A soldering robot's head runs along a beam between two columns. The guides and belt on the beam's front need a fixed cover against solder splashes and fingers.

Datum: midway between the columns, on the plane of their front faces.

- Each column's front face runs from 270 to 298 mm either side and has M4 threads at 294 mm, 19 mm above and below the datum.
- The moving carriage reaches round the cover. Its arms pass 39.5 mm above and below the datum, its front plate 10 mm ahead of the plane, and its web 3 mm behind it. The front plate never reaches further than 230 mm to either side, so it stays clear of the screws' heads.
- Nothing may touch over the whole travel, and there is no support between the columns.
- It is in sight and gets wiped clean of flux.
- 400 a year.

The cover has to live inside a moving frame 79 mm high, with 10 mm of depth ahead of the columns. I make it 77 mm high and 9 mm deep, which leaves 1 mm above, below and in front.

The section is the same from end to end, so it is extruded in 6063-T6, sawn to 598 mm, drilled in a jig and anodised. The face is 2.5 mm thick. Two ribs, 8 mm high, run along the back at the height of the screws. They stiffen the free span of 540 mm, and at the ends they stand on the columns, so that the four M4 screws clamp solid metal instead of bending the face. The top and bottom edges slope back. Seven shallow grooves, 1.2 mm wide and 0.7 mm deep, run along the middle of the face.

CAD program (CadQuery, mm):

```python
"""Beam cover. The origin is on its front face, 9 mm ahead of the brief's datum; y points back to the columns."""

import cadquery as cq

SIDES = (-1, 1)
CLEAR = {2.5: 2.9, 3: 3.4, 4: 4.5, 5: 5.5, 6: 6.6, 8: 9}
COLUMN_Y = 397
COVER_L = 598
COVER_H = 77
COVER_Y = 388
COVER_WALL = 2.5
COVER_BEVEL = (5, 9)
COVER_GROOVES, COVER_GROOVE_PITCH, COVER_GROOVE = 7, 3.6, (1.2, 0.7)
COVER_SCREWS = [(s * 294, z) for s in SIDES for z in (-19, 19)]


def span(size, middle=0):
    return (middle - size / 2, middle + size / 2)


def cover_section():
    """Depth from the face, and height."""
    half, deep, (back, down) = COVER_H / 2, COLUMN_Y - COVER_Y, COVER_BEVEL
    wide, sunk = COVER_GROOVE
    grooves = []
    for k in range(COVER_GROOVES):
        z = (k - (COVER_GROOVES - 1) / 2) * COVER_GROOVE_PITCH
        grooves += [(0, z - wide / 2), (sunk, z - wide / 2), (sunk, z + wide / 2), (0, z + wide / 2)]
    rib = span(8, COVER_SCREWS[1][1])
    upper = [
        (0, half - down),
        (back, half),
        (deep, half),
        (deep, half - COVER_WALL),
        (back + 1.5, half - COVER_WALL),
        (COVER_WALL, half - down - 0.5),
        (COVER_WALL, rib[1]),
        (deep, rib[1]),
        (deep, rib[0]),
        (COVER_WALL, rib[0]),
    ]
    return [*grooves, *upper, *[(y, -z) for y, z in upper[::-1]]]


cover = (
    cq.Workplane("YZ")
    .polyline(cover_section())
    .close()
    .extrude(COVER_L / 2, both=True)
)
screw_holes = (
    cq.Workplane("XZ")
    .pushPoints(COVER_SCREWS)
    .circle(CLEAR[4] / 2)
    .extrude(-(COLUMN_Y - COVER_Y))
)

result = cover.cut(screw_holes)
```
